On a milking robot, each teat cup sits at the end of a row of loose beads, drawn tight by a rope. The socket is the fixed root of that row. Datum: its front face, at the base plate's top, on the row's centre line.

- The first bead bears on the front face. It is 36 wide and 48 high, centred 38 up, and its end is open, 30 × 42. It must find its place as the rope tightens.
- Two strands of 3 mm rope pass straight back, 9 to each side, 46 up. Behind the block they turn off to one side, by some 5° at two of the cups and 30° at the other two. They slide 50 as the row is slackened or drawn tight.
- The base plate, 9.5 thick, has holes for 4.2 × 19 tapping screws, 15 behind the face and 12 to each side.
- A cover leaves room 31.7 back, 66.5 up and 23.7 to one side. It leans in by 1°, so that 30.5 and 22.5 are left at the top.
- The rope presses the beads back with 104 N.
- Wet, with dip and wash chemicals.
- Four per stall, 1,200 a year.

The socket is a stout block, 30 long, 44 wide and 66 mm high. Such thick sections would sink in a mould, and the rope's holes would need long thin cores. Printed in PA12 powder, neither matters and there is no tool to pay for.

On the front stands a rim 3.5 mm high. It is 29.6 × 41.6 mm at its root, 0.4 mm under the bead's opening, and tapers by 25°, so a bead that arrives crooked is steered home. Two 4.2 mm holes lead the rope through. If their rear mouths were sharp, the rope would saw into the plastic and fray where it turns off by 30°. So these mouths are rounded to a radius of 6 mm. That makes them 16.2 mm wide and leaves 1.8 mm between them.

A pocket 20 × 18 mm, open at the front and 26 mm deep, takes out material where nothing bears.

At worst the bead presses on its upper edge, 62 mm up. The screws, 15 mm from the block's back edge, then pull with 104 × 62 / 15 = 430 N, or 215 N each. They cut their own threads in holes of 3.2 mm, 14 mm deep.

Where the rope turns off by 30°, it also pulls the block sideways with 104 × sin 30° = 52 N, 46 mm up. The screw that lies 34 mm from the edge on which the block then tips takes up to 52 × 46 / 34 = 70 N more, or 285 N in all. At least 5 mm of its full thread is in the plastic, which is sheared with 285 / (π × 4.2 × 5) = 4.3 MPa. PA12 bears several times that.

CAD program (build123d, mm):

```python
"""Cup socket."""

import math
from build123d import *

UP, DOWN, RIGHT, LEFT, BACK, FRONT = (Vector(v) for v in ((0, 0, 1), (0, 0, -1), (1, 0, 0), (-1, 0, 0), (0, 1, 0), (0, -1, 0)))
BASED = (Align.CENTER, Align.CENTER, Align.MIN)
CUT = Mode.SUBTRACT
ROPE_Z = 46
ROPE_GAUGE = 18
ROPE_HOLE = 4.2
ROPE_MOUTH = 6  # radius at the back, where the rope turns off to one side
SOCKET_BLOCK = (30, 44, 66)
SEGMENT = (36, 48, 19)
SEGMENT_Z = 38
SEGMENT_WALL = 3
SEGMENT_RIM = (3.5, 25)


def along(point, way, across=None):
    """A place whose z axis points the given way."""
    return Location(Plane(origin=Vector(point), z_dir=Vector(way), x_dir=across))


def oblong(x0, x1, y0, y1, radius=0):
    return [(x0, y0, radius), (x1, y0, radius), (x1, y1, radius), (x0, y1, radius)]


def inset(corners, by):
    """Anticlockwise corners (x, y, radius) with every side moved inward: by one size, or by a size for each side."""
    by = by if isinstance(by, list) else [by] * len(corners)
    points, moved = [Vector(*c[:2]) for c in corners], []
    for k, (p, corner) in enumerate(zip(points, corners)):
        a, b = (p - points[k - 1]).normalized(), (points[(k + 1) % len(points)] - p).normalized()
        turn = a.cross(b).Z
        p = p + (b * by[k - 1] - a * by[k]) / turn
        radius = corner[2] if len(corner) > 2 else 0
        moved.append((p.X, p.Y, radius and radius - math.copysign(1, turn) * (by[k - 1] + by[k]) / 2))
    return moved


def rounded(before, corner, after, radius):
    """Start, middle and end of the arc that rounds a corner."""
    a, b = (corner - before).normalized(), (after - corner).normalized()
    half = math.radians(a.get_angle(b)) / 2
    reach = radius * math.tan(half)
    return corner - a * reach, corner + (b - a).normalized() * (radius / math.cos(half) - radius), corner + b * reach


def chain(stops):
    """Edges through single points and three-point arcs, with lines between them."""
    edges = []
    for here, there in zip(stops, stops[1:]):
        if len(here) == 3:
            edges.append(Edge.make_three_point_arc(*here))
        if (there[0] - here[-1]).length > 1e-6:
            edges.append(Edge.make_line(here[-1], there[0]))
    return Wire(edges)


def outline(corners):
    """A sketch through corners (x, y) or (x, y, radius); a negative radius is a chamfer."""
    points, stops = [Vector(*c[:2]) for c in corners], []
    for k, (p, corner) in enumerate(zip(points, corners)):
        size, before, after = corner[2] if len(corner) > 2 else 0, points[k - 1], points[(k + 1) % len(points)]
        if size < 0:
            stops += [(p - (other - p).normalized() * size,) for other in (before, after)]
        else:
            stops.append(rounded(before, p, after, size) if size else (p,))
    return Face(chain(stops + stops[:1]))


def prism(sketch, start, end, plane=Plane.XY, mode=Mode.ADD):
    """Extrudes a sketch, or a list of corners, between two heights over a plane."""
    sketch = outline(sketch) if isinstance(sketch, list) else sketch
    extrude(plane.offset(start) * sketch, amount=end - start, dir=plane.z_dir, mode=mode)


def pins(points, diameter, length, way=UP, mode=Mode.ADD):
    with Locations(*[along(p, way) for p in points]):
        Cylinder(diameter / 2, length, align=BASED, mode=mode)


def holes(points, diameter, depth, way=DOWN):
    pins(points, diameter, depth, way, CUT)


def pan(corners, depth, edge, draft, wall=0, below=0):
    """The body of a drawn or formed shell, open at z = 0; with a wall, the room inside it. Draft is one angle, or one for each side."""
    angles = [math.radians(a) for a in (draft if isinstance(draft, list) else [draft] * len(corners))]
    rims = [outline(inset(corners, [wall / math.cos(a) + z * math.tan(a) for a in angles])).moved(Pos(0, 0, z)).outer_wire() for z in (-below, depth - wall)]
    solid = Solid.make_loft(rims, ruled=True)
    return solid.fillet(edge - wall, solid.faces().sort_by(Axis.Z)[-1].edges()) if edge else solid


def rope_ways(z=0):
    """In a segment's section."""
    return [(side * ROPE_GAUGE / 2, ROPE_Z - SEGMENT_Z, z) for side in (-1, 1)]


def segment_section(by=0):
    return inset(oblong(-SEGMENT[0] / 2, SEGMENT[0] / 2, -SEGMENT[1] / 2, SEGMENT[1] / 2, 9), by)


def segment_rim():
    """Tapered, so that it finds the next segment as the rope is drawn in."""
    height, taper = SEGMENT_RIM
    return pan(segment_section(SEGMENT_WALL + 0.2), height, 0, taper) - pan(segment_section(2 * SEGMENT_WALL + 0.4), height + 1, 0, -2, below=1)


def lengthwise(x):
    """Where a segment lies, so far from its socket."""
    return along((x, 0, SEGMENT_Z), RIGHT, BACK)


length, width, height = SOCKET_BLOCK
with BuildPart() as socket:
    prism([(-width / 2, 0), (width / 2, 0), (width / 2, height, 8), (-width / 2, height, 8)], -length, 0, Plane.YZ)
    add(segment_rim().moved(lengthwise(0)))
    prism(oblong(-10, 10, 22, 40, 3), 4 - length, 0, Plane.YZ, CUT)
    holes([(lengthwise(-length) * Pos(p)).position for p in rope_ways()], ROPE_HOLE, length, RIGHT)
    arcs = socket.edges().filter_by(GeomType.CIRCLE).group_by(Axis.X)[0]  # on the rear face, with the block's rounded corners
    fillet([edge for edge in arcs if edge.radius < ROPE_HOLE], ROPE_MOUTH)
    holes([(-length / 2, y) for y in (-12, 12)], 3.2, 14, UP)

result = socket.part
```
